A disposable tip for hand pipettes takes up one sample of 0.2 to 10 µL and is thrown away. Depths are measured from its mouth.

- Pipette cone: 3.1 mm across at its end, which sits 5 mm deep; widens 0.07 mm per mm upward. Every tip must seal, go on with at most 50 N and come off with at most 40 N.
- Ejector: a flat sleeve of 4.5 mm bore pushes on the mouth.
- Rack: the tip hangs in a 4.0 mm hole, whose deck takes the mounting push. The floor is 42 mm below the deck's top; stay 1.5 mm clear.
- Reach 38 mm into a tube, pipette outside; lowest 25 mm at most 3 mm across.
- Sideways load at the point: 0.2 N.
- The sample must be visible and drain cleanly.
- Steam at 121 °C, ethanol, bleach.
- The maker holds diameters of 3 to 4 mm to ±0.035 mm and fills walls from 0.2 mm.
- 50 million a year.

Sealing within 50 N, despite ±0.035 mm of scatter, decides the socket. A full taper would grip too hard, so the cone bears on two rings 0.5 mm wide: a seal ring, 0.06 mm tight, and a guide ring near the cone's end against rocking. A ledge at 5.5 mm resists a hard push.

Ten flutes thin the collar to 0.4 mm beside the seal ring, so it can stretch; the ribs between them carry the push to the shoulder. Below it, 3.85 mm leaves play in the rack's hole. The 5.45 mm rim gives the ejector a flat face.

Uncoloured medical polypropylene shows the sample and stands the steam. It is injection moulded with one pull along the axis, so the long faces taper and no seam reaches the point. At 43 mm long, the tip hangs 38.8 mm below the deck. The shaft is 2.65 mm across or less, with a 0.28 mm wall. The point is 0.7 mm round a 0.3 mm orifice, which leaves the 0.2 mm that fills.

The model, in build123d:

```python
"""Tip."""

from math import hypot, radians, tan
from build123d import *

LENGTH = 43
DRAFT = 1
RIM_D = 5.45
RIM_H = 0.7
MOUTH_EDGE_R = 0.1
RIM_EDGE_R = 0.15
RIM_ROOT_R = 0.06
COLLAR_D = 5.0
SHOULDER_D = 4.6
SHOULDER_Z = 4.2
SHOULDER_R = 0.05
FLUTES = 10
FLUTE_W = 0.7
FLUTE_Z = 1.2
FLOOR_D = 4.1  # of the flutes at the shoulder: the thin wall under them lets the seal stretch
FLOOR_R = 0.1
BODY_D = 3.85  # 3.95 could wedge in the rack's hole at the scatter of moulding
BAND_D = 3.25
BEAD_Z = 9.7
BEAD_W = 0.45
BEAD_H = 0.04
NECK_D = 3.22
NECK_Z = 10.4
NECK_R = 0.5
SHAFT_D = 2.65
SHAFT_Z = 11
SHAFT_END_D = 2.05
STEP = 0.03
CONE_Z = 33.3
NOSE_D = 1.05
NOSE_Z = 40.5
POINT_D = 0.7  # 0.55 would leave a wall too thin to fill round the orifice
SOCKET_D = 3.4
SOCKET_TAPER = 0.07
PIPETTE_CONE_D = 3.1
SEAT_Z = 5
LEAD_D = 3.9  # lead-in
LEAD_H = 0.9
RELIEF = 0.05  # a side
RING_W = 0.5
SEAL_Z = 1.8
SEAL_PRESS = 0.06
GUIDE_Z = 4.6
GUIDE_PRESS = 0.01
STOP_Z = 5.5
WALL = 0.28
CONE_WALL = 0.25
ORIFICE_D = 0.3
BAND_Z = BEAD_Z - BEAD_W / 2
CONE_D = SHAFT_END_D - 2 * STEP


def socket_r(z):
    return (SOCKET_D - SOCKET_TAPER * z) / 2


def relieved(z):
    return socket_r(z) + RELIEF, z


def crest(z, press):
    """The crest of a ring that is tight by so much on the seated cone."""
    return (PIPETTE_CONE_D + SOCKET_TAPER * (SEAT_Z - z) - press) / 2, z


def corners(sketch, *places):
    """The corners of a half section that lie at these (radius, z)."""
    return [sketch.vertices().sort_by_distance((r, z, 0))[0] for r, z in places]


def bore_section():
    """Half section of the passage from mouth to orifice."""
    seal, guide = [(relieved(z - RING_W / 2), crest(z, press), relieved(z + RING_W / 2))
                   for z, press in ((SEAL_Z, SEAL_PRESS), (GUIDE_Z, GUIDE_PRESS))]
    socket_end = (socket_r(NECK_Z - WALL / 2), NECK_Z - WALL / 2)
    shaft_start = (SHAFT_D / 2 - WALL, SHAFT_Z - WALL / 2)
    with BuildSketch() as section:
        with BuildLine():
            Polyline((0, LENGTH), (0, 0), (LEAD_D / 2, 0), relieved(LEAD_H), seal[0])
            ThreePointArc(*seal)
            Line(seal[-1], guide[0])
            ThreePointArc(*guide)
            Polyline(guide[-1], relieved(STOP_Z), (socket_r(STOP_Z), STOP_Z), socket_end, shaft_start,
                     (CONE_D / 2 - CONE_WALL, CONE_Z), (NOSE_D / 2 - CONE_WALL, NOSE_Z),
                     (ORIFICE_D / 2, LENGTH), (0, LENGTH))
        make_face()
        fillet(corners(section, socket_end, shaft_start), NECK_R)
    return section.sketch


with BuildPart() as tip:
    # rim and collar
    mouth_edge = (RIM_D / 2, 0)
    rim_edge = (RIM_D / 2 - RIM_H * tan(radians(DRAFT)), RIM_H)
    rim_root = (COLLAR_D / 2, RIM_H)
    shoulder = (SHOULDER_D / 2, SHOULDER_Z)
    with BuildSketch(Plane.XZ) as collar:
        Polygon((0, 0), mouth_edge, rim_edge, rim_root, shoulder, (0, SHOULDER_Z), align=None)
        fillet(corners(collar, mouth_edge), MOUTH_EDGE_R)
        fillet(corners(collar, rim_edge), RIM_EDGE_R)
        fillet(corners(collar, rim_root), RIM_ROOT_R)
        fillet(corners(collar, shoulder), SHOULDER_R)
    revolve(axis=Axis.Z)

    # round-headed flutes, which widen toward the shoulder and leave the ribs between them
    head_z = FLUTE_Z + FLUTE_W / 2
    foot = FLUTE_W / 2 + (SHOULDER_Z - head_z) * tan(radians(DRAFT))
    with BuildSketch(Plane.YZ.offset(SOCKET_D / 2)):
        with BuildLine():
            Polyline((FLUTE_W / 2, head_z), (foot, SHOULDER_Z), (-foot, SHOULDER_Z), (-FLUTE_W / 2, head_z))
            ThreePointArc((-FLUTE_W / 2, head_z), (0, FLUTE_Z), (FLUTE_W / 2, head_z))
        make_face()
    flute = extrude(amount=(RIM_D - SOCKET_D) / 2, mode=Mode.PRIVATE)
    with PolarLocations(0, FLUTES, start_angle=90):
        add(flute, mode=Mode.SUBTRACT)

    # the flutes' floor, upper cone, bead, neck, shaft, end cone and nose
    bead_from, bead_to = (BAND_D / 2, BAND_Z), (BAND_D / 2, BAND_Z + BEAD_W)
    neck, shaft = (NECK_D / 2, NECK_Z), (SHAFT_D / 2, SHAFT_Z)
    with BuildSketch(Plane.XZ) as body:
        with BuildLine():
            Polyline(bead_to, neck, shaft, (SHAFT_END_D / 2, CONE_Z), (CONE_D / 2, CONE_Z),
                     (NOSE_D / 2, NOSE_Z), (POINT_D / 2, LENGTH), (0, LENGTH),
                     (0, RIM_H), (FLOOR_D / 2 + (SHOULDER_Z - RIM_H) * tan(radians(DRAFT)), RIM_H),
                     (FLOOR_D / 2, SHOULDER_Z), (BODY_D / 2, SHOULDER_Z), bead_from)
            ThreePointArc(bead_from, (BAND_D / 2 + BEAD_H, BEAD_Z), bead_to)
        make_face()
        fillet(corners(body, bead_from, neck), NECK_R)
        fillet(corners(body, shaft), WALL)
    revolve(axis=Axis.Z)

    # the ribs' roots, rounded so that the stretched wall has no notch
    roots = tip.edges().filter_by_position(Axis.Z, RIM_H + FLOOR_R, SHOULDER_Z - FLOOR_R)
    fillet(roots.filter_by(lambda edge: hypot(edge.center().X, edge.center().Y) < FLOOR_D / 2 + FLOOR_R), FLOOR_R)

    # socket, bore and orifice
    with BuildSketch(Plane.XZ):
        add(bore_section())
    revolve(axis=Axis.Z, mode=Mode.SUBTRACT)

result = tip.part
```
